- One of two side bearings for a camera that tilts by hand on a small quadcopter.
- Datum: tilt axis, at the cheek's inner face; z outward along the axis, x toward the tail, y up.
- Camera: a stub 3.1 mm across reaches z = 2.8. Its housing turns 0.2 mm inside z = 0.
- Friction: a rubber ring, 3.0 inside with 1.0 cord, sits on the stub and needs about 20 % squeeze. It gives about 2.5 mN m a side.
- Aircraft body: an upright spigot, 2.84 mm across, centred at x = 5.9, z = 2.3. It ends at y = −0.8; its shoulder is at y = −2.65. It has a pilot hole for a 1.4 mm screw, head 2.7 mm across and 1.2 high.
- A flat wall of the body stands at x = 8.3.
- Fingertip loads up to 5 N on the camera.
- 200,000 a year, left and right together.

Left and right would normally be two shapes. Here the tail is symmetrical about the axis: it has the same 2.9 mm well above and below a 1.6 mm web. One well takes the body's spigot, the other sinks the screw's head, and turning the piece over swaps them. One ABS moulding therefore serves both sides.

The barrel is 9 mm across. Its counterbore measures 3.1 + 2 x 0.8 = 4.7 mm, so the 1.0 mm cord is squeezed to 0.8. Behind it a 3.3 mm bore carries the stub with 0.2 mm of play, and ends 0.2 mm past it.

The tail is 5.2 mm high and ends at x = 8.2. The wall 0.1 mm behind it keeps the cheek from turning far about its single screw, inward or outward. For the outward stop the tail's outer rear corner is rounded to only 0.4 mm, so the flat end reaches 1.9 mm past the screw's axis. That corner meets the wall after about 4.5°, when the barrel has moved 5.9 x sin 4.5° = 0.5 mm along the stub, and 1.0 mm of the stub's 1.5 mm is still in its bore. With a radius of 1.9 mm the flat would stop 0.4 mm past the axis, and the cheek could swing outward by more than 10°, which carries the barrel over 1 mm along the stub; until then only the screw's grip would resist. The mould opens along the tilt axis, and two slides form the wells.

The model, in CadQuery:

```python
"""Camera cheek. z points outward along the tilt axis, x to the tail. Its counterbore squeezes the friction ring on to the stub."""

import cadquery as cq

LEAST_DRAFT = 0.6
PLAY = 0.2
CLEAR = 1.6
CAMERA_Y = -29.2
STUB_D = 3.1
STUB_END = 10.2
CHEEK_X, CHEEK_R, CHEEK_WIDTH, CHEEK_NOSE_R, CHEEK_NOSE = 7.4, 4.5, 4.0, 2.1, 5.4
CHEEK_SCREW, CHEEK_TAB, CHEEK_BOSS, CHEEK_WEB, CHEEK_WELL, FENCE_Y = (9.7, -23.3), 5.2, 4.6, 1.6, 2.9, -20.9
CAMERA_RING, RING_SQUEEZE, RING_GROOVE = (3.0, 1.0), 0.2, 1.3  # O-rings on the stubs keep the tilt
SIDES = (1, -1)


def turned(profile):
    """A profile of (radius, height) revolved about an upright axis."""
    return cq.Workplane("XZ").polyline(profile).close().revolve(360, (0, 0, 0), (0, 1, 0))


def cheek_well(side, end=CHEEK_TAB):
    """Alike on both faces of the cheek's tail: the screw's head sinks into one, the body's spigot into the other."""
    plane = cq.Workplane("XZ", origin=(CHEEK_SCREW[1] - CAMERA_Y, 0, CHEEK_SCREW[0] - CHEEK_X))
    hole = plane.circle(CLEAR / 2).extrude(side * end)
    well = plane.workplane(offset=side * CHEEK_WEB / 2).circle(CHEEK_WELL / 2).extrude(side * (end - CHEEK_WEB / 2))
    return hole.union(well)


cheek = turned([(0, 0), (CHEEK_R, 0), (CHEEK_R - 0.1, CHEEK_WIDTH), (CHEEK_NOSE_R, CHEEK_WIDTH), (CHEEK_NOSE_R - 0.1, CHEEK_NOSE), (0, CHEEK_NOSE)])
cheek = cheek.edges(cq.selectors.RadiusNthSelector(-2)).fillet(1.9).edges(">Z").fillet(0.7)

tail_start, tail_end = CHEEK_R - 1.6, FENCE_Y - CAMERA_Y - 0.1
tail = (
    cq.Workplane("XY", origin=(tail_start, -CHEEK_TAB / 2, 0))
    .rect(tail_end - tail_start, CHEEK_TAB, centered=False)
    .extrude(CHEEK_BOSS, taper=LEAST_DRAFT)
    .faces(">Z").edges("<X").fillet(1.9)
    .faces(">Z").edges(">X").fillet(0.4)  # the rear corner stays nearly square, so that the wall stops an outward swing
)

groove_r = STUB_D / 2 + CAMERA_RING[1] * (1 - RING_SQUEEZE)
bore_r = (STUB_D + PLAY) / 2
bore_end = STUB_END - CHEEK_X + PLAY
bore = turned([(0, 0), (groove_r + 0.2, 0), (groove_r, 0.2), (groove_r, RING_GROOVE), (bore_r, RING_GROOVE), (bore_r, bore_end), (0, bore_end)])

result = cheek.union(tail).cut(bore)
for side in SIDES:
    result = result.cut(cheek_well(side))
```
